Please design a straight link with five holes for a small walking robot that pupils build by hand. It ties the neck, stiffens the toes and splices the shin.

Take the first hole's centre as datum. The others lie at 8, 16, 24 and 32 mm on one line, with parallel axes. Pins of 4.8 mm with friction ridges of 4.98 mm enter from either face. Half of each pin's 6.0 mm collar, 0.8 mm long, has to sink into the face. At the far end a 5.5 mm snap lip needs a ledge about 7 mm from the collar's middle.

Other links lie against both faces and alongside, all at 8 mm pitch.

The shin is the worst case. If a pupil holds the foot while the motor runs, the middle hole sees 360 N mm of bending in the link's plane. It is used indoors, and we need 120,000 a year.

The pins and the 8 mm pitch settle most of the outside: 7.4 mm wide, 7.8 mm thick and 39.4 mm long, which leaves a little air between neighbours.

At 120,000 a year it is moulded, in ABS, which is stiff and holds its size. The holes are 4.9 mm, so the ridges grip. A counterbore of 6.2 × 0.8 mm at both faces takes a collar or a lip, and so the link works either way round.

A solid bar would sink and cool slowly. Pockets 2.8 mm deep from both faces leave side walls of 1.1 mm and a rib of 1.6 mm from hole to hole. The sides lean in by 1° from the middle, where the mould parts. Straight walls in the pockets would drag on their cores, so these have 1° of draft too. It brings each wall in by 0.05 mm at the pocket's floor, where the rib is 1.7 mm thick.

The middle hole is the weak section. Its modulus is 6.2 × (7.4³ − 4.9³) / (6 × 7.4) = 40 mm³, so 360 N mm gives about 9 MPa. ABS stands several times that.

The part in FreeCAD (millimetres):

```python
"""Beam 5."""

import math
import FreeCAD as App
import Part
from FreeCAD import Vector

U = 8.0                             # hole pitch
BEAM_W = 7.4
BEAM_T = 7.8
HOLE_D = 4.9
CBORE_D, CBORE_DEPTH = 6.2, 0.8
RING_D = 7.4
WALL = 1.1
POCKET_DEPTH, POCKET_RIB = 2.8, 1.6  # core-outs between the holes keep the walls even
DRAFT = 1.0
LEAD_IN = 0.4
Z = Vector(0, 0, 1)


def tan(angle):
    return math.tan(math.radians(angle))


def pin_hole(length=BEAM_T, depth=CBORE_DEPTH):
    """The room of a pin hole along Z, counterbored so deep at both ends."""
    seat, end = length / 2 - depth, length / 2 + LEAD_IN
    half = [(HOLE_D / 2 + seat * tan(DRAFT), seat), (CBORE_D / 2, seat), (CBORE_D / 2 + (end - seat) * tan(DRAFT), end), (0, end)]
    profile = [(HOLE_D / 2, 0), *half, *[(r, -z) for r, z in reversed(half)], (HOLE_D / 2, 0)]
    face = Part.Face(Part.makePolygon([Vector(r, 0, z) for r, z in profile]))
    return face.revolve(Vector(0, 0, 0), Z, 360)


def row(count):
    """Hole centres of one straight limb."""
    return [Vector(k * U, 0, 0) for k in range(count)]


def outline(holes, z):
    """Outline of a beam through its hole centres at height z: straight sides, round ends."""
    r = BEAM_W / 2 - abs(z) * tan(DRAFT)
    x0, x1 = holes[0].x, holes[-1].x
    a, b = Vector(x0, -r, z), Vector(x1, -r, z)
    c, d = Vector(x1, r, z), Vector(x0, r, z)
    return Part.Wire([
        Part.LineSegment(a, b).toShape(),
        Part.Arc(b, Vector(x1 + r, 0, z), c).toShape(),
        Part.LineSegment(c, d).toShape(),
        Part.Arc(d, Vector(x0 - r, 0, z), a).toShape(),
    ])


def pocket_section(hole, side, z, inset):
    """Section of a core-out between a hole's ring and the next, on one side of the rib."""
    r = RING_D / 2 + inset
    low, high = POCKET_RIB / 2 + inset, BEAM_W / 2 - WALL - inset
    middle = (low + high) / 2

    def left(y):
        return hole + Vector(math.sqrt(r**2 - y**2), side * y, z)

    def right(y):
        return hole + Vector(U - math.sqrt(r**2 - y**2), side * y, z)

    return Part.Wire([
        Part.LineSegment(left(low), right(low)).toShape(),
        Part.Arc(right(low), right(middle), right(high)).toShape(),
        Part.LineSegment(right(high), left(high)).toShape(),
        Part.Arc(left(high), left(middle), left(low)).toShape(),
    ])


def pockets(holes, thickness):
    """Core-outs on both sides of the rib from hole to hole."""
    depth = min(POCKET_DEPTH, thickness / 2 - WALL)
    cores = []
    for hole in holes[:-1]:
        for side in (1, -1):
            for end in (1, -1):
                mouth = pocket_section(hole, side, end * thickness / 2, 0)
                floor = pocket_section(hole, side, end * (thickness / 2 - depth), depth * tan(DRAFT))
                cores.append(Part.makeLoft([mouth, floor], True, True))
    return cores


holes = row(5)
thickness = BEAM_T

part = Part.makeLoft([outline(holes, z) for z in (-thickness / 2, 0, thickness / 2)], True, True)
bore = pin_hole(thickness)
part = part.cut([bore.translated(p) for p in holes])
part = part.cut(pockets(holes, thickness))

result = part
Part.show(result)
```
